One part must serve as left and right gear case of a toy's track drives: two per robot, 100,000 a year, the second turned over about the axle's height.

Datum: the robot's centre plane (x = 0, outwards positive) and the drive axle's centre (y rearwards, z up). The motor sits at y −23.5, z +8.6. It is 20 mm round with flats 15 mm apart, faces outwards at x = 13.5, and has a 6 × 1.6 mm nose. The other side's motor lies at z −8.6; its 10 mm tail ends at x = 13.5. Three 2 mm gear pins stand at (−29.9, +1.0), (−20.4, −4.5) and (−11.5, +3.5). Gears fill x = 15.5 to 29.8, and a cover closes at x = 30. The gears on the three pins start at x = 16, 19 and 22, in that order, each with a recess 5 mm wide and 1.4 mm deep for its pin's boss.

The 4 mm axle ends at x = 15.3 and turns at 125 rpm. The sprocket is pressed on its outer end after assembly, and the case must bear that force. The worst pin carries about 33 N, shared with the cover. Room: y −42 to +16, z ±17.8; from y −9 rearwards it narrows to z ±16 at the axle, and behind the axle it is round, 16 mm in radius about the axle's centre.

The axle's inner end runs directly in this part and steel pins are pressed into it, so it is moulded in nylon, which suits both. The floor is 1.6 mm thick; the walls average the same, and with their draft go from 1.9 mm at the floor to 1.3 mm at the rim.

Each pin stands in a 4.4 mm boss whose height follows its gear's layer. The bottom 2.45 mm of the hole is 1.95 mm wide and grips; above that it is free. The axle gets a 7 mm boss with a 4.15 mm bore.

Behind the floor, a cradle about 1.2 mm thick holds this side's motor over 10.5 mm of its length, and a ring takes the other motor's tail. Crossed struts run from behind the axle to the centre plane, where they meet those of the second case. The press force then goes from one axle's end into the other case and does not bend the floor.

To make one part fit both sides, two screw bosses have two matching screw wells at the turned-over positions. Two more bosses take the cover's screws.

The part in CadQuery (millimetres):

```python
"""Gear case, as it lies on the left side. x = 0 is the robot's centre plane; the drive axle's centre is at y = 78.5, z = 35."""

import math
import cadquery as cq

THIN = 1.6
DRAFT, PIN_DRAFT = 1.0, 0.6  # degrees, on walls and on bosses, ribs and bores
PLAY = 0.2
PRESS = 0.05
GEAR_PLAY = 0.15
LEAD_IN = 0.3
PILOT_D = 1.7
CLEAR_D = 2.4
WELL_D = 4.8
BOSS_D = 4.4
PILOT_L = 8.6
SEAT, SPIGOT = 2.0, 1.0  # plastic under a screw head; how far a boss enters its mate
AXLE_Y, AXLE_Z, AXLE_D = 78.5, 35.0, 4.0
MODULE = 0.5
STAGES = [(10, 30), (12, 32), (12, 36), (12, 36)]  # pinion and wheel, from the motor on: 72 to 1
STAGE_ANGLES = (50.0, 150.0, 222.0, 163.0)  # from each wheel to its pinion
LAYER_X = 16.0
LAYER_PITCH = 3.0
GEAR_RECESS = 1.4
MOTOR = (20.0, 15.0, 25.0)
MOTOR_NOSE = (6.0, 1.6)
MOTOR_TAIL = (10.0, 2.0)
CASE = [(36.9, 17.4, 4), (70, 17.4, 10), (91, 24.5, 9), (91, 45.5, 9), (70, 52.6, 10), (36.9, 52.6, 4)]
CASE_X = 13.55
COVER_X = 30.0
PIN_D = 2.0
GEAR_PIN_X = 14.5
CASE_POSTS, COVER_POSTS = [(41.6, 47.9), (71.0, 23.0)], [(40.3, 49.2), (71.0, 21.2)]


def sin(degrees):
    return math.sin(math.radians(degrees))


def cos(degrees):
    return math.cos(math.radians(degrees))


def tan(degrees):
    return math.tan(math.radians(degrees))


def polar(r, degrees, about=(0, 0)):
    return (about[0] + r * cos(degrees), about[1] + r * sin(degrees))


def outline(corners, x):
    """The closed wire through corners (y, z, radius), drawn at x."""
    points = [cq.Vector(u, v, 0) for u, v, _ in corners]
    wire = cq.Workplane("YZ", origin=(x, 0, 0))
    for k, (_, _, radius) in enumerate(corners):
        at = points[k]
        a = (at - points[k - 1]).normalized()
        b = (points[(k + 1) % len(points)] - at).normalized()
        half = a.getAngle(b) / 2
        start = at - a * (radius * math.tan(half))
        middle = at + (b - a).normalized() * (radius * (1 / math.cos(half) - 1))
        end = at + b * (radius * math.tan(half))
        wire = wire.lineTo(start.x, start.y) if k else wire.moveTo(start.x, start.y)
        wire = wire.threePointArc((middle.x, middle.y), (end.x, end.y))
    return wire.close()


def spun(profile, at):
    """A profile of (radius, x) revolved about the line along x through at."""
    return (
        cq.Workplane("XY", origin=(0, at[0], at[1]))
        .polyline([(x, r) for r, x in profile])
        .close()
        .revolve(360, (0, 0, 0), (1, 0, 0))
    )


def peg(d, at, start, end, slope=PIN_DRAFT):
    """A round boss or bore, d across at its end and wider by the draft at its start."""
    return spun([(0, start), (d / 2 + abs(end - start) * tan(slope), start), (d / 2, end), (0, end)], at)


def bore(d, at, start, end):
    """A straight pin hole with a lead-in at its start."""
    return spun([(0, start), (d / 2 + LEAD_IN, start), (d / 2, start + math.copysign(LEAD_IN, end - start)), (d / 2, end), (0, end)], at)


def pilot(at, start, end):
    """The cored hole of a tapping screw, with draft and a lead-in."""
    taper = abs(end - start) * tan(PIN_DRAFT)
    r = PILOT_D / 2 + min(taper / 2, 0.05)
    return spun([(0, start), (r + LEAD_IN, start), (r, start + math.copysign(LEAD_IN, end - start)), (r - taper, end), (0, end)], at)


def rib(length, width, at, angle, root, tip, shift=0.0):
    """A rib with the given size at its tip, thicker toward its root; shift moves it along its length."""
    growth = 2 * abs(tip - root) * tan(PIN_DRAFT)
    return (
        cq.Workplane("YZ", origin=(root, at[0], at[1]))
        .transformed(rotate=(0, 0, angle))
        .center(shift, 0)
        .rect(length + growth, width + growth)
        .extrude(tip - root, taper=PIN_DRAFT)
    )


def screw_well(at, mouth, parting):
    """The well of a screw, its clearance hole, and the recess that takes the other half's boss."""
    way = math.copysign(1, mouth - parting)
    seat, recess = parting + way * (SPIGOT + SEAT), parting + way * SPIGOT
    return [peg(WELL_D, at, mouth, seat, 0.55), peg(CLEAR_D, at, seat, recess, 0), peg(BOSS_D + PLAY, at, parting, recess, 6)]


def gear_centres():
    """The motor's shaft, the three pins and the axle of the left train."""
    centres = [(AXLE_Y, AXLE_Z)]
    for (pinion, wheel), angle in zip(STAGES[::-1], STAGE_ANGLES[::-1]):
        centres.append(polar(MODULE * (pinion + wheel) / 2, angle, centres[-1]))
    return centres[::-1]


def turned_over(at):
    return (at[0], 2 * AXLE_Z - at[1])


def can(d, flats, at, start, end):
    """The shape of a motor can: round, with two flats, and narrower by the draft at its end."""
    slab = (
        cq.Workplane("YZ", origin=(start, at[0], at[1]))
        .rect(2 * d, flats)
        .extrude(end - start, taper=PIN_DRAFT)
    )
    return peg(d - 2 * abs(end - start) * tan(PIN_DRAFT), at, start, end).intersect(slab)


motor, *pins, axle = gear_centres()
floor, seat, (d, flats, _) = CASE_X + THIN, LAYER_X + GEAR_RECESS - 0.15, MOTOR

case = (
    outline(CASE, CASE_X)
    .extrude(THIN)
    .union(outline(CASE, floor).extrude(COVER_X - floor, taper=DRAFT))
    .cut(outline(CASE, COVER_X).offset2D(-THIN).extrude(floor - COVER_X, taper=DRAFT))
)

# The cradle of this side's motor, and the ring for the tail of the other's
case = (
    case.union(can(d + 2.7, flats + 2.7, motor, CASE_X, 3))
    .union(peg(MOTOR_TAIL[0] + 2.4, turned_over(motor), CASE_X, CASE_X - 1.8, 0))
    .cut(can(d + 0.32, flats + 0.32, motor, 3, CASE_X))
    .cut(bore(MOTOR_TAIL[0] + 0.1, turned_over(motor), CASE_X - 1.8, CASE_X))
)

for k, at in enumerate(pins):
    case = case.union(peg(BOSS_D, at, floor, seat + k * LAYER_PITCH))
case = case.union(peg(AXLE_D + 3, axle, floor, LAYER_X + 2 * LAYER_PITCH - 0.7))

# The struts of both cases meet behind the axles' ends, and bear the force with which the sprockets are pressed on
for angle in (0, 90):
    case = case.union(rib(2 * AXLE_D, 1.1, axle, angle, CASE_X, 0))
case = case.union(rib(2.2, 3.2, CASE_POSTS[0], -18, CASE_X, 3, shift=2.1))

for at, corner in zip(CASE_POSTS, COVER_POSTS):
    case = (
        case.union(peg(BOSS_D, corner, floor, COVER_X))
        .union(peg(BOSS_D, at, CASE_X, -SPIGOT))
        .union(peg(WELL_D + 2.2, turned_over(at), CASE_X, 0))
        .cut(pilot(corner, COVER_X, COVER_X - PILOT_L))
        .cut(pilot(at, -SPIGOT, PILOT_L - SPIGOT))
    )
    for hole in screw_well(turned_over(at), floor, 0):
        case = case.cut(hole)

case = case.cut(peg(MOTOR_NOSE[0] + 0.1, motor, CASE_X, floor, 0))
case = case.cut(peg(AXLE_D + GEAR_PLAY, axle, LAYER_X + 2 * LAYER_PITCH - 0.7, floor, DRAFT))
for k, at in enumerate(pins):
    case = case.cut(bore(PIN_D - PRESS, at, seat, GEAR_PIN_X))
    if k:
        case = case.cut(peg(PIN_D + 0.02, at, seat + k * LAYER_PITCH, seat - 0.3))

result = case
```
